At each end of a servo motor's rotor core we want a ring that closes the core's holes and gives the balancing shop somewhere to put its putty. Two a motor, 10,000 a year.

Use the end face of the core as datum. The shaft's seat is 48.06 mm in diameter. At the front a 54 mm shaft collar stands 4 mm from the core, and the ring has to fill that space, since the core is pressed up against the collar through it. The core's holes reach out to 68 mm diameter; the magnets' undersides start at 82 mm. A fixed plate with a 76 mm hole surrounds the front ring from 2 mm outward.

The rotor turns at up to 3000 rpm and may run 100 K above room temperature, and the ring must not come loose. It should not draw the magnets' field out at the ends.

Steel would lead the magnets' field round the rotor's ends, so the ring is brass. C360 cuts freely, and a plain round part of this size is turned from thick tube.

Brass grows more than the steel shaft, by about 0.04 mm on 48 mm in 100 K. The bore is therefore 47.97 mm. It starts 0.09 mm tight on the 48.06 mm seat and keeps about 0.05 when hot. Both ends of the bore are chamfered for pressing on.

The disc is 73 mm across and 3 mm thick. It covers the holes, stays inside the magnets and clears the fixed plate by 1.5 mm all round. A hub of 56 mm stands 1 mm higher, which makes up the 4 mm and meets the collar. Outside the hub an 8.5 mm wide ledge stays free for putty. One shape serves both ends.

The part in build123d (millimetres):

```python
"""Balance ring."""

from functools import cache
from build123d import *

CORE_BORE = 48
RING_D, RING_HUB_D, RING_T, RING_HUB_H, RING_BORE = 73, 56, 3, 1, CORE_BORE - 0.03  # brass grows more than the shaft


def half_section(points, radius=0):
    """Half of a round piece's section, from (r, z) corners."""
    with BuildSketch(Plane.XZ) as sketch:
        with BuildLine():
            if radius:
                FilletPolyline(points, radius=radius, close=True)
            else:
                Polyline(points, close=True)
        make_face()
    return sketch.sketch


def balance_ring_profile():
    top = RING_T + RING_HUB_H
    outside = [(RING_HUB_D / 2 - 0.3, top), (RING_HUB_D / 2, top - 0.3), (RING_HUB_D / 2, RING_T), (RING_D / 2 - 0.3, RING_T),
               (RING_D / 2, RING_T - 0.3), (RING_D / 2, 0)]
    return outside, [(RING_BORE / 2 + 0.5, top), (RING_BORE / 2, top - 0.5), (RING_BORE / 2, 0.5), (RING_BORE / 2 + 0.5, 0)]


@cache
def make_balance_ring():
    """Shuts one end of the rotor stack, and takes the balancing putty"""
    outside, inside = balance_ring_profile()
    with BuildPart() as part:
        revolve(half_section([*outside, *reversed(inside)]), Axis.Z)
    return part.part


result = make_balance_ring()
```
